On one side of a robot's shoulder a loop of cable winds and unwinds as the arm swings. It needs a cover that shop staff can take off with a hex key and that stands up to knocks from workpieces.

Datum: the arm's swing axis on the shoulder's flat outer face; x forward, y up, z outward; mm.

- Under the cover: cables up to z 20, and a motor's back end, 60 square about (−55,−134), up to z 18.
- The face has M3 threads, 8 deep, at (0,62), (34,−73), (36,−184), (−97,−167) and (−76,−72).
- It follows the shoulder's outline: radius 68 about the axis at the top, and a foot from x −103 to 43.
- Below y −193 lies the neck, which it may not touch.
- It may stand out 40 at most, and must have no sharp outer edge.
- Indoors, 5 to 40 °C. 40 a year.

The cables need 20 mm, so I make the cover 24 mm deep with 21.4 mm clear inside. That leaves 3.4 mm over the motor.

It is milled from 6061-T6. A mould or a pressing tool has no place at 40 a year, and a metal skin takes knocks from workpieces. The rim is 2 mm thick, or 1.5 mm along the bottom, and the face 2.6 mm, or 1.6 mm in front of a shallow crease where the outside lies 1 mm lower.

A 10 mm chamfer runs round the outside in place of a sharp edge. Inside, three flat steps follow it, at 2, 6 and 10 mm from the outline. Plain end mills cut them, and at least 1.8 mm is left under the slope.

The five screws sit deep in posts, with 6 mm of metal under each head. Short M3 × 12 screws then do, and no head stands out. But their counterbores come out in the slope, where a plain mouth has a sharp 45° edge on the side toward the rim. So all five mouths have a 0.3 mm chamfer. The bottom edge is cut back 0.5 mm to clear the neck.

The model, in CadQuery:

```python
"""Shoulder cable cover.

X is forward and Y up from the swing axis, as in the brief, but outward is -Z here: the cover reaches from the shoulder's face at z 0 to z -24.
"""

import math
import cadquery as cq

J2_HEIGHT = 389
CLEARANCE = 3.4
COUNTERBORE = 6
SHALLOW_R = 5.5
DRUM_R = 80
NECK_LOW = 151
NECK_H = 45
CREASE_STEP, COVER_SKIN, COVER_LAND_R, COVER_LAND_STEP = 1, 2.6, 4.5, 0.6
MOUTH_EDGE = 0.3  # chamfer round the mouths of the counterbores, which come out in the slope
SHOULDER_FOOT = NECK_LOW + NECK_H - J2_HEIGHT
NECK_GAP = 0.5  # the cover stands clear of the neck
ROUNDS = ((-91, SHOULDER_FOOT + 12, 12), (31, SHOULDER_FOOT + 12, 12), (-54, -145, 100), (63, -80, -24), (0, 0, 68), (-121, -30, -55), (-58, -113, 45))
DEPTH, CHAMFER, TERRACES, SEAT = 24, 10, (2, 6, 10), 6
SCREWS = ((0, 62), (34, -73), (36, -184), (-97, -167), (-76, -72))
CREASE = ((-22, -200), (-2, -110), (70, -18))
ARM_R = 62


def outline(inset=0):
    """Arcs on the rounds, joined by their common tangents."""
    rounds = [(cq.Vector(x, y), r - inset) for x, y, r in ROUNDS]
    tangents = []
    for (a, ra), (b, rb) in zip(rounds, rounds[1:] + rounds[:1]):
        way = b - a
        angle = math.atan2(way.y, way.x) - math.acos((ra - rb) / way.Length)
        outward = cq.Vector(math.cos(angle), math.sin(angle))
        tangents.append((a + outward * ra, b + outward * rb))
    first = tangents[0][0]
    shape = cq.Workplane("XY").moveTo(first.x, first.y)
    for (_, end), (following, _) in zip(tangents, tangents[1:] + tangents[:1]):
        shape = shape.lineTo(end.x, end.y).tangentArcPoint((following.x, following.y), relative=False)
    return shape.close()


def pocket(area, radius, lands, land_r, height):
    """An area less the lands round its screws, with the corners that a cutter leaves."""
    circles = [
        cq.Face.makeFromWires(cq.Wire.makeCircle(land_r, cq.Vector(x, y, 0), cq.Vector(0, 0, 1)))
        for x, y in lands
    ]
    shape = cq.Face.makeFromWires(area.val()).cut(*circles).clean()
    room = []
    for face in shape.Faces():
        if face.Area() > 8 * radius ** 2:
            outer = face.outerWire().offset2D(-radius)[0].offset2D(radius)[0]
            floor = cq.Face.makeFromWires(outer, face.innerWires())
            room.append(cq.Solid.extrudeLinear(floor, cq.Vector(0, 0, height)))
    return room


def at_mouth(edge):
    """Whether a counterbore comes out above its seat at this edge."""
    def on_wall(v):
        return v.Z > SEAT + 0.01 and any(abs(math.dist((v.X, v.Y), point) - COUNTERBORE / 2) < 0.01 for point in SCREWS)
    return all(on_wall(v) for v in edge.Vertices())


# drawn toward +Z and mirrored at the end
cover = outline().extrude(DEPTH).faces(">Z").edges().chamfer(CHAMFER)

# clearance holes under the seats of the heads, counterbores above them
cover = cover.cut(cq.Workplane("XY").pushPoints(SCREWS).circle(CLEARANCE / 2).extrude(SEAT))
cover = cover.cut(
    cq.Workplane("XY", origin=(0, 0, SEAT)).pushPoints(SCREWS).circle(COUNTERBORE / 2).extrude(DEPTH)
)
cover = cover.edges().filter(at_mouth).chamfer(MOUTH_EDGE)  # before the crease, as the lower face in front of it touches two of them

# the part of the cover's face that lies a step lower, in front of its crease
field = (
    cq.Workplane("XY", origin=(0, 0, DEPTH - CREASE_STEP))
    .moveTo(*CREASE[0])
    .threePointArc(CREASE[1], CREASE[2])
    .lineTo(2 * ARM_R, CREASE[2][1])
    .lineTo(2 * ARM_R, CREASE[0][1])
    .close()
    .extrude(2 * CREASE_STEP)
    .faces("<Z")
    .edges()
    .chamfer(1.5 * CREASE_STEP)
)
cover = cover.cut(field)

for k, inset in enumerate(TERRACES):  # the inside follows the chamfer in steps
    height = DEPTH - CHAMFER + inset - COVER_SKIN
    for room in pocket(outline(inset), SHALLOW_R, SCREWS, COVER_LAND_R + k * COVER_LAND_STEP, height):
        cover = cover.cut(room)

# the strip over the neck that the cover leaves free
over_neck = cq.Workplane("XY", origin=(0, SHOULDER_FOOT, 0)).box(4 * DRUM_R, 2 * NECK_GAP, 2 * DEPTH)

result = cover.mirror("XY").cut(over_neck)
```
